Inside a robot arm the cable harness is tied down at three points where it lies close to the casting's wall. Design one holder for all three, 12,000 a year. Each point offers one M4 thread in a small flat boss. The bundle is 12 to 15 mm thick, and its centre passes 36 mm from the screw, against the holder's face. At two points it runs in line with the screw and at the third it crosses at right angles. The harness moves whenever the joints do, so ties must not wander and wires must not rub on bare edges.

Since the bundle lies against the holder's face, no bend is needed: a flat bar 49 mm long, 12 mm wide and 1.5 mm thick, with a 4.5 mm hole at one end, is enough.

The two directions of the bundle need two ways to tie it. For a bundle along the bar, half-round notches at 36 mm leave a 7 mm waist, and the tie goes round the bar there. For one that crosses, a 3 × 6 mm slot at 29 mm lets the tie pass through and loop over the bar's end. Between slot and end there is room for an 11 mm sleeve that covers the steel.

The volume justifies a compound die that blanks the outline and pierces hole and slot in one stroke. DC01 blanks cleanly. The bars are then tumbled to take off the burr, and zinc-plated.

The part in CadQuery (millimetres):

```python
"""Cable bar."""

import cadquery as cq

CLEARANCE = {2.5: 2.9, 3: 3.4, 4: 4.5, 5: 5.5, 10: 11}
BAR_WIDTH = 12
BAR_THICK = 1.5
BAR_REACH = 36
TIE_NOTCH = 5


def oblong(length, width, radius, at=(0, 0)):
    return (
        cq.Workplane("XY")
        .center(*at)
        .rect(length, width)
        .extrude(BAR_THICK)
        .edges("|Z")
        .fillet(radius)
    )


def tie_notches(x):
    """A waist that keeps the cable tie from slipping off."""
    return (
        cq.Workplane("XY", origin=(0, 0, -3))
        .pushPoints([(x, side * BAR_WIDTH / 2) for side in (1, -1)])
        .circle(TIE_NOTCH / 2)
        .extrude(6)
    )


bar = (
    oblong(BAR_REACH + 13, BAR_WIDTH, 2, (BAR_REACH / 2, 0))
    .cut(cq.Workplane("XY").circle(CLEARANCE[4] / 2).extrude(BAR_THICK))
    .cut(oblong(3, 6, 1, (BAR_REACH - 7, 0)))
    .cut(tie_notches(BAR_REACH))
)

result = bar
```
